- This plate covers the front girder of a motorised skate's frame, under the overhanging edge of the deck. A motor behind the girder sheds heat through it, and hands come near it.
- Coordinates: x from the skate's centre, z from the floor.
- The girder's front face is flat and stands 4 mm behind the deck's edge.
- The deck's underside is at z = 148 and its edge runs to x = ±215, with 6 mm corners. A belly plate closes the frame below z = 22.
- Air openings in the girder: 44 x 16 mm with round ends, at x = -110, -40 and 40, z = 108.
- Cable slot in the girder: 26 wide, 54 high, corner radius 5, at x = 137, z = 84. Plugs of 48 x 16 mm must pass. A split rubber bush in the girder's slot is then closed round the two motors' eight 7 mm leads.
- Air must flow, but fingers must stay out.
- It carries no payload. 200 are needed a year.

A 4 mm plate fills the step exactly, so its face ends flush with the deck's edge. It is laser-cut from S355, like the girder, and welded to girder and deck. It is 126 high, from the belly plate to the deck, and 424 long, which ends it 3 mm short of the deck at each end.

The girder's air openings are 16 mm high, enough for a finger. In front of each I cut two slots, 44 x 5 mm, with a 6 mm bar between them. Five millimetres stops a fingertip, and more than half of the opening stays free for air.

The cable slot repeats the girder's, 26 x 54 with 5 mm corners. That lets the plugs through, which are 48 mm long across their poles. Here it is the girder's bush, with the leads in it, that keeps fingers out, so it must be in place before the skate is used. All the openings come from the same laser cut, so the plate needs no machining.

CAD program (FreeCAD, mm):

```python
"""Front facing, drawn lying flat: x is the skate's x, y is the height from the floor (the brief's z), and z = 0 is the face that lies on the girder."""

import FreeCAD as App
import Part
from FreeCAD import Vector

FACING = 4
DECK_X = 215
DECK_TOP = 160
PLATE = 12
KEEL = 22  # underside of the frame beneath the deck
DECK_UNDER = DECK_TOP - PLATE
VENT_X, VENT_Z, VENT_SIZE, VENT_SLOT = (-110, -40, 40), 108, (44, 16), 5  # let the motors' warm air out
DECK_CORNER = 6
MOTOR_Z = 84
WAY_X = 137
WAY_SIZE = (26, 54)
WAY_R = 5


def vent_slot(x, y, t):
    r = VENT_SLOT / 2
    a = VENT_SIZE[0] / 2 - r
    outline = Part.Wire([
        Part.LineSegment(Vector(x - a, y - r, 0), Vector(x + a, y - r, 0)).toShape(),
        Part.Arc(Vector(x + a, y - r, 0), Vector(x + a + r, y, 0), Vector(x + a, y + r, 0)).toShape(),
        Part.LineSegment(Vector(x + a, y + r, 0), Vector(x - a, y + r, 0)).toShape(),
        Part.Arc(Vector(x - a, y + r, 0), Vector(x - a - r, y, 0), Vector(x - a, y - r, 0)).toShape(),
    ])
    return Part.Face(outline).extrude(Vector(0, 0, t))


def cable_ways(xs, t):
    slots = []
    for x in xs:
        corner = Vector(x - WAY_SIZE[0] / 2, MOTOR_Z - WAY_SIZE[1] / 2, 0)
        slot = Part.makeBox(WAY_SIZE[0], WAY_SIZE[1], t, corner)
        upright = [e for e in slot.Edges if e.BoundBox.ZLength > t / 2]
        slots.append(slot.makeFillet(WAY_R, upright))
    return slots


ways = [WAY_X]

half = DECK_X - DECK_CORNER / 2
plate = Part.makeBox(2 * half, DECK_UNDER - KEEL, FACING, Vector(-half, KEEL, 0))
pitch = VENT_SIZE[1] - VENT_SLOT
vents = [vent_slot(x, VENT_Z + dy, FACING) for x in VENT_X for dy in (-pitch / 2, pitch / 2)]
for tool in vents + cable_ways(ways, FACING):
    plate = plate.cut(tool)

result = plate
Part.show(result)
```
